Seven of these stand round a steel drum and move air through a cabinet's filter fan.
- Drum: 92 mm across and 56 mm long, measured from its closed end, which faces the incoming air. A fixed skirt, also 92 mm across, begins 57 mm from the closed end.
- Housing throat: 127.5 mm radius at 18 mm from that end, narrowing to 126.5 mm at 73 mm. Fixed struts begin there.
- Running gap at the tip: 1.5 to 3.5 mm.
- Flow: 600 m³/h or more at 2,550 rpm.
- Each is joined to the drum's outside and must hold there against its own spin.
- The drum carries motor heat out into the air, so leave most of it bare.
- Air at -15 to +55 °C, filtered but sometimes damp.
- 140,000 a year.

140,000 a year calls for a press, so the blade is 1 mm sheet in S355, blanked and then formed in one stroke. A twisted vane could be pressed too, but one without twist keeps the tool simple: it is part of a plain cylinder of 260 mm radius, pitched at 28° halfway along the chord. It widens from about 67 mm at the drum to 93 mm at the tip, where it is curved to follow the throat with a gap of 2 to 3 mm.

The foot is a narrow flange, bent to 2 mm inner radius and curved to the drum's 46 mm. It lies flat on the drum, open to a laser along its length. The vane's rear corner reaches past the drum's open end, and is cut back there to pass the fixed skirt with a little under 1 mm to spare.

Spin is the main load. The blade weighs about 56 g at 81 mm radius, so at 267 rad/s it pulls with 0.056 x 0.081 x 267² = 320 N. Over some 60 mm of foot, with the weld 2.5 mm from the vane's middle, the bend sees about 80 MPa on average, against 355 MPa of yield. Paint keeps off rust.

The part in CadQuery (millimetres):

```python
"""Blade, in its own frame: the origin is on the drum's surface, 35.5 mm from the closed end.

BLADE_Z and the shapes in camber() and blade_form() are placed about the drum's axis, with z along the air's way from 37 mm ahead of the closed end.
"""

from math import cos, radians, sin
import cadquery as cq

MOTOR_R = 46
BLADE_T = 1
BLADE_Z, BLADE_ANGLE, CAMBER_R, BLADE_BEND, BLADE_TILT = 72.5, 28, 260, 2, 30
BLADE_TIP, BLADE_FOOT = ((-49, 62.6), (-2, 67.7), (44.5, 64.4)), ((33, -17.5), (-2, -5.5), (-25, -8))  # arcs, seen along the press's stroke
BLADE_TRAILING, BLADE_LEADING = ((42.5, 8.5), (41, -9.5)), (-25, -2)

PITCH_SIN, PITCH_COS = sin(radians(BLADE_ANGLE)), cos(radians(BLADE_ANGLE))
BLADE_PULL = cq.Vector(1, 0, 0) * sin(radians(BLADE_TILT)) + cq.Vector(0, PITCH_SIN, -PITCH_COS) * cos(radians(BLADE_TILT))
BLADE = cq.Location(cq.Plane(origin=(MOTOR_R, 0, BLADE_Z), xDir=(0, PITCH_COS, PITCH_SIN), normal=BLADE_PULL))  # a blade's own z is the press's stroke


def camber(grown):
    axis = (-300, -CAMBER_R * PITCH_SIN, BLADE_Z + CAMBER_R * PITCH_COS)
    return cq.Workplane("YZ", origin=axis).circle(CAMBER_R + grown).extrude(600)


def blade_form(depth):
    """What lies behind the cambered vane and outside the foot, from that depth in the sheet."""
    r, wrap = MOTOR_R + depth, radians(45)
    tangent = [(r * cos(wrap) - 70 * sin(wrap), side * (r * sin(wrap) + 70 * cos(wrap))) for side in (1, -1)]
    form = (
        cq.Workplane("XY", origin=(0, 0, -90))
        .moveTo(r * cos(wrap), -r * sin(wrap))
        .threePointArc((r, 0), (r * cos(wrap), r * sin(wrap)))
        .lineTo(*tangent[0])
        .lineTo(220, tangent[0][1])
        .lineTo(220, tangent[1][1])
        .lineTo(*tangent[1])
        .close()
        .extrude(300)
        .cut(camber(depth))
    )
    root = form.faces(">Z").edges().filter(lambda e: e.Center().x < r + 1 and abs(e.Center().y) < 80)
    return root.fillet(BLADE_BEND + BLADE_T - depth)


def make_blade():
    outer, inner = (cq.Workplane(obj=blade_form(depth).val().moved(BLADE.inverse)) for depth in (0, BLADE_T))
    return (
        cq.Workplane("XY", origin=(0, 0, -50))
        .moveTo(*BLADE_TIP[0])
        .threePointArc(*BLADE_TIP[1:])
        .lineTo(*BLADE_TRAILING[0])
        .lineTo(*BLADE_TRAILING[1])
        .lineTo(*BLADE_FOOT[0])
        .threePointArc(*BLADE_FOOT[1:])
        .lineTo(*BLADE_LEADING)
        .close()
        .extrude(100)
        .intersect(outer)
        .cut(inner)
    )


result = make_blade()
```
